All supplies of a factory robot enter through one removable plate on its pedestal. It closes an opening 150 mm wide and 280 mm high in a flat steel wall about 230 mm wide; six M6 threads lie 88 mm left and right of the opening's centre, at heights of -145, 0 and +145 mm. The plate carries two bulkhead connector housings, each with a flange of 43 x 113 mm, a cut-out of 35 x 86 mm and four M4 screws at 32 x 103 mm, and an M20 air coupling with a 24 mm hexagon and a nut behind. Fitters plug and unplug by hand in wood dust. Sixty are built a year.

Everything here is an outline or a hole, so a laser-cut blank does the job: 4 mm S235, then drilled and tapped. At 4 mm the connectors' M4 screws find over five turns of thread in the plate itself and need no nuts behind, where nobody could hold them once the plate is on.

The plate is 200 x 330 mm, which laps the opening by 25 mm all round against dust and stays on the flat of the wall. The two connectors stand side by side, 34 mm from the middle and 45 mm above it. That leaves 25 mm between their flanges, and their bodies pass the opening. The air coupling sits 80 mm below the middle in a 21 mm hole, with 56 mm between its hexagon and the connectors for a spanner and the hose.

CAD program (build123d, mm):

```python
"""Connector plate, drawn lying flat: its back, z = 0, goes on the wall, y is the height from the opening's centre, and UP points out of the wall."""

from functools import cache
from build123d import *

UP = (0, 0, 1)
FRONT = (0, 1, 0)
RIGHT = (1, 0, 0)
HIGH = (Align.CENTER, Align.CENTER, Align.MAX)
CUT = Mode.SUBTRACT


def corners(a, b, at=(0, 0)):
    return [(at[0] + i * a, at[1] + j * b) for i in (-1, 1) for j in (-1, 1)]


CLEAR = {4: 4.5, 5: 5.5, 6: 6.6, 8: 9, 10: 11, 12: 13.5, 16: 17.5, 20: 22}
HATCH_W = 150
HATCH_H = 280
HATCH_LAP = 25
HATCH_T = 4
HATCH_SCREWS = [(x, z) for x in (-88, 88) for z in (-145, 0, 145)]
INLETS, AIR_INLET = [(-34, 45), (34, 45)], (0, -80)
INLET_W = 35
INLET_H = 86
INLET_SCREWS = [p for at in INLETS for p in corners(16, 51.5, at)]


def facing(points, level, way):
    """Places on a face at that level, their z along its outward normal; the points are given in the other two axes."""
    k = [abs(v) for v in way].index(1)
    return [Location(Plane((*p[:k], level, *p[k:]), x_dir=FRONT if k == 0 else RIGHT, z_dir=way)) for p in points]


def drill(places, d, depth):
    with Locations(*places):
        Cylinder(d / 2, depth, align=HIGH, mode=CUT)


def window(place, w, h, r, depth):
    with BuildSketch(Plane(place)) as opening:
        RectangleRounded(w, h, r)
    extrude(opening.sketch, amount=-depth, mode=CUT)


def hatch_plate():
    with BuildSketch() as outline:
        RectangleRounded(HATCH_W + 2 * HATCH_LAP, HATCH_H + 2 * HATCH_LAP, 10)
    extrude(outline.sketch, amount=HATCH_T)
    drill(facing(HATCH_SCREWS, HATCH_T, UP), CLEAR[6], HATCH_T)


@cache
def make_connector_plate():
    with BuildPart() as plate:
        hatch_plate()
        for place in facing(INLETS, HATCH_T, UP):
            window(place, INLET_W, INLET_H, 3, HATCH_T)
        drill(facing(INLET_SCREWS, HATCH_T, UP), 4, HATCH_T)
        drill(facing([AIR_INLET], HATCH_T, UP), 21, HATCH_T)
    return plate.part


result = make_connector_plate()
```
